The bare rim of a malt mill's sheet metal hopper would cut a hand that reaches in. This piece covers the rim along one end wall, a straight edge of 1.5 mm sheet that is about 279 mm long between the corners, measured at the sheet's middle. The end wall leans out 19.5° from upright and the side walls 28.5°. At each corner the piece meets the edging of a side wall, is joined to it, and must match its section, and that edging also has to pass over laps 3.0 mm thick. It should push on by hand, stay on when the hopper is lifted by its rim, and come off again for cleaning. The mill lives indoors or in a garage. With two per mill, 6,000 are needed a year.

The section has to grip 1.5 mm here and pass 3.0 mm round the corner. A plain slot can't do both, so the channel is 3.4 mm wide inside and has a slanting lip on its inner leg and a 0.5 mm bead on the outer. They narrow the mouth to 1 mm, less than a single sheet. The lip folds back where the sheet is thick.

EPDM rubber bends that way and stands up to garage air. The section is constant, so it is extruded and cut to length. Both legs are 1.2 mm thick, which helps it leave the die evenly. The channel takes 5 mm of sheet, and the whole section is 5.8 × 7 mm with rounded outer corners.

The two walls lean by different amounts, so a plain 45° cut would leave a step. Each end is cut on the plane that bisects the two walls, and the glued joint closes almost flush.

CAD program (OpenSCAD, mm):

```openscad
// Short trim.

$fn = 96;

EDGE = 0.5;
SHEET = 1.5;
BEND_R = SHEET;
HOPPER_H = 232;
SIDE_LEAN = 28.5;
END_LEAN = 19.5;
THROAT_Y = 12.5;
TRIM_W = 5.8;
TRIM_H = 7;
TRIM_R = 1.5;
TRIM_SLOT = 3.4;  // the channel takes a lap of two sheets
TRIM_GRIP = 5;
// a lip on the inner leg and a bead on the outer close it to less than one sheet
TRIM_MOUTH = 1;
TRIM_LIP = 1.5;
TRIM_BEAD = 0.5;
eps = 0.01;

// The cut at the +x end of a trim strip: a point, and the normal toward the strip's middle.
mitre_point = [
    THROAT_Y + HOPPER_H * tan(SIDE_LEAN) + SHEET / 2 / cos(SIDE_LEAN),
    (SHEET / 2 + BEND_R) * tan(END_LEAN),
    0
];
mitre_normal = [
    -cos(SIDE_LEAN),
    sin(SIDE_LEAN) * cos(END_LEAN),
    1 - sin(SIDE_LEAN) * sin(END_LEAN)
];

length = mitre_point.x + TRIM_H;  // half the strip, before its ends are cut

// The rubber channel; x runs up the wall from the end panel's edge, y outward from its middle.
module trim_section() {
    jaw = TRIM_MOUTH / 2;
    outer = jaw + TRIM_BEAD;
    inner = jaw + TRIM_BEAD - TRIM_SLOT;
    low = TRIM_LIP - TRIM_GRIP;
    high = 2 * TRIM_LIP - TRIM_GRIP;
    channel = [
        [0, outer], [high, outer], [high, jaw], [low, jaw], [-TRIM_GRIP, outer],
        [-TRIM_GRIP - eps, outer], [-TRIM_GRIP - eps, inner],
        [-TRIM_GRIP, inner], [low, -jaw], [high, -jaw], [low, inner], [0, inner]
    ];

    difference() {
        translate([TRIM_H / 2 - TRIM_GRIP, (outer + inner) / 2])
            hull()
                for (side = [-1, 1]) {
                    translate([TRIM_H / 2 - TRIM_R, side * (TRIM_W / 2 - TRIM_R)])
                        circle(r = TRIM_R);
                    translate([-TRIM_H / 2 + EDGE, side * (TRIM_W / 2 - EDGE)])
                        circle(r = EDGE);
                }
        polygon(channel);
    }
}

// everything on the strip's side of the mitre
module keep() {
    translate(mitre_point)
        rotate([0, acos(mitre_normal.z / norm(mitre_normal)), atan2(mitre_normal.y, mitre_normal.x)])
            translate([-2 * length, -2 * length, 0])
                cube(4 * length);
}

intersection() {
    rotate([90, 0, 90])
        linear_extrude(height = 2 * length, center = true)
            trim_section();
    keep();
    mirror([1, 0, 0]) keep();
}
```
